Sixty bearing caps a year, please. Each closes one upright of a joint stand, so that a shaft with its bearings pressed on can be laid in from above.

The upright is 18 mm thick, is split at the height of the shaft's axis, and is 56 mm wide there. It holds the lower half of a 32 mm bearing. Datum: axis and mid-thickness. In the split face are M4 threads at ±23.5 mm, 11 deep, and two 3 mm pins at ±21 mm, set 5.5 mm toward the stand's inner side and standing 5 mm proud.

A round bearing cover is screwed to the outer face by six M3 screws on a 40 mm circle, the first at 30 degrees; three of them fall on your piece. The shaft may lift with 700 N at each upright and push 1,200 N level. The bore must stay round each time the stand is opened.

A half ring carries on the upright's width: 28 mm outside radius, 16 mm inside, 18 mm thick, milled from 6061-T6. To keep the bore round, cap and upright are bored closed, as a pair, and always go back together.

The pins give the position. One enters a 3 mm hole, the other a slot 4 mm long that points at the first, so a small error in their spacing doesn't jam the cap. Both are 6 mm deep for 5 mm of pin.

Two M4 screws hold it down, 350 N each under the full lift. Their heads sit in 7.4 mm counterbores whose floor is 7 mm above the split. That leaves 9 mm of a 16 mm screw in the upright's thread, and 5.25 mm of wall between screw hole and bore. Three M3 threads, 8 mm deep, take the bearing cover.

CAD program (CadQuery, mm):

```python
"""Stand cap."""

import math
import cadquery as cq

THREAD_PITCH = {3: 0.5, 4: 0.7, 5: 0.8, 6: 1, 8: 1.25}
CLEARANCE = {3: 3.4, 4: 4.5, 5: 5.5, 6: 6.6, 8: 9}
BEARING_OD = 32
COVER_RELIEF = 1.5
STAND_COVER = (50, 5, 40, (30, 90, 150, 210, 270, 330), COVER_RELIEF)
CHEEK_T = 18
CHEEK_R = 28
CAP_SCREW_Y = 23.5
CAP_SEAT = 7
CAP_COUNTERBORE = 7.4
CAP_DOWEL_D = 3
CAP_DOWEL_HOLE = 6
CAP_DOWELS = [(-5.5, -21), (-5.5, 21)]
CAP_DOWEL_SLOT = 4  # a cap's second dowel stands in a slot this long, which points at the first
COVER_THREAD = 8


def polar(d, angles):
    return [(d / 2 * math.cos(math.radians(a)), d / 2 * math.sin(math.radians(a))) for a in angles]


def cover_holes(cover):
    return polar(cover[2], cover[3])


def drill_depth(d, thread):
    return thread + 3 * THREAD_PITCH[d]


def tapped(d, thread):
    """A blind tapped hole from z = 0 down, drilled three pitches past its thread."""
    core, floor = (d - THREAD_PITCH[d]) / 2, drill_depth(d, thread)
    return (
        cq.Workplane("XZ")
        .polyline([(0, 0), (0, -floor - core / math.tan(math.radians(59))), (core, -floor), (core, -thread), (d / 2, -thread), (d / 2, 0)])
        .close()
        .revolve(360, (0, 0), (0, 1))
        .val()
    )


cap = (
    cq.Workplane("YZ")
    .moveTo(CHEEK_R, 0)
    .threePointArc((0, CHEEK_R), (-CHEEK_R, 0))
    .lineTo(-BEARING_OD / 2, 0)
    .threePointArc((0, BEARING_OD / 2), (BEARING_OD / 2, 0))
    .close()
    .extrude(CHEEK_T / 2, both=True)
)

screws = [(0, -CAP_SCREW_Y), (0, CAP_SCREW_Y)]
cap = cap.cut(cq.Workplane("XY", origin=(0, 0, CAP_SEAT)).pushPoints(screws).circle(CAP_COUNTERBORE / 2).extrude(CHEEK_R))
cap = cap.cut(cq.Workplane("XY").pushPoints(screws).circle(CLEARANCE[4] / 2).extrude(CAP_SEAT))

cap = cap.cut(cq.Workplane("XY").center(*CAP_DOWELS[0]).circle(CAP_DOWEL_D / 2).extrude(CAP_DOWEL_HOLE))
cap = cap.cut(cq.Workplane("XY").center(*CAP_DOWELS[1]).slot2D(CAP_DOWEL_SLOT, CAP_DOWEL_D, 90).extrude(CAP_DOWEL_HOLE))

cover_hole = tapped(3, COVER_THREAD)
cap = (
    cap.copyWorkplane(cq.Workplane("YZ", origin=(CHEEK_T / 2, 0, 0)))
    .pushPoints([(y, z) for y, z in cover_holes(STAND_COVER) if z > 0])
    .cutEach(lambda loc: cover_hole.moved(loc), True)
)

result = cap
```
